Four corner posts join the floor plate of a wheeled cart to the deck that carries a robot arm. Measured up from the floor plate, 50.8 mm square rails are welded to each post's two inner sides with their tops at 854.6 mm, and a sheet skin bends over the corner, so the post must end by 853 mm. Side panels and brackets are held by M5 screws in the two outer faces at 74.6, 424.6, 744.6, 809.6 and 834.6 mm. When the arm swings hard, each post takes up to 700 N sideways at its top. The welded frame is true only to ±3 mm, and 1,600 posts are needed a year.

Sideways load governs, and the screws need thread without nuts, since the inside can't be reached. A sawn square tube of S235 answers both. At 50.8 mm it lies flush with the rails. Taken as a free cantilever, 700 N × 853 mm gives 597 N m. The section modulus is about 13,300 mm³, so the stress is 45 MPa square to a face and under 65 MPa across the corners. The rails stiffen it further.

The 6.35 mm wall gives an M5 thread eight pitches; half that wall would give four. The length is 852.7 mm, just under the skin's bend. All ten holes are drilled and tapped from a jig after welding, because holes made before would wander with the frame's ±3 mm. Apart from them the post is a plain saw cut at each end.

The part in build123d (millimetres):

```python
"""Frame post."""

from functools import cache
from build123d import *

DECK = 1030  # top of the cart's frame
FLOOR_Z = 150
SKIN, TUBE, TUBE_WALL, TUBE_ROUND, SLAB = 1.9, 50.8, 6.35, 10, 25.4
POST_FOOT = FLOOR_Z + SLAB
PANEL_SCREW_Z, BRACKET_SCREW_Z = (920, 600, 250), (1010, 985)
CUT = Mode.SUBTRACT


def turned(*outline):
    """A solid of revolution from (diameter, z) corners."""
    with BuildPart() as part:
        with BuildSketch(Plane.XZ):
            with BuildLine():
                Polyline(*[(d / 2, z) for d, z in outline], close=True)
            make_face()
        revolve(axis=Axis.Z)
    return part.part


def ring(bore, d, low, high):
    return turned((bore, low), (d, low), (d, high), (bore, high))


def radial(angle, z):
    """A frame on the axis at height z whose z points outward."""
    return Rot(0, 0, angle) * Pos(0, 0, z) * Rot(0, 90, 0)


def frame_tube(length, holes=(), side=TUBE, wall=TUBE_WALL, corner=TUBE_ROUND):
    """Square tube along z with M5 holes (angle, z) in its walls."""
    with BuildPart() as tube:
        with BuildSketch():
            RectangleRounded(side, side, corner)
            RectangleRounded(side - 2 * wall, side - 2 * wall, corner - wall, mode=CUT)
        extrude(amount=length)
        for angle, z in holes:
            add(radial(angle, z) * ring(0, 5, side / 2 - wall - 1, side / 2 + 1), mode=CUT)
    return tube.part


POST_LONG = DECK - SKIN - POST_FOOT
POST_HOLES = [(angle, z - POST_FOOT) for angle in (0, 90) for z in PANEL_SCREW_Z + BRACKET_SCREW_Z]


@cache
def make_frame_post():
    return frame_tube(POST_LONG, POST_HOLES)


result = make_frame_post()
```
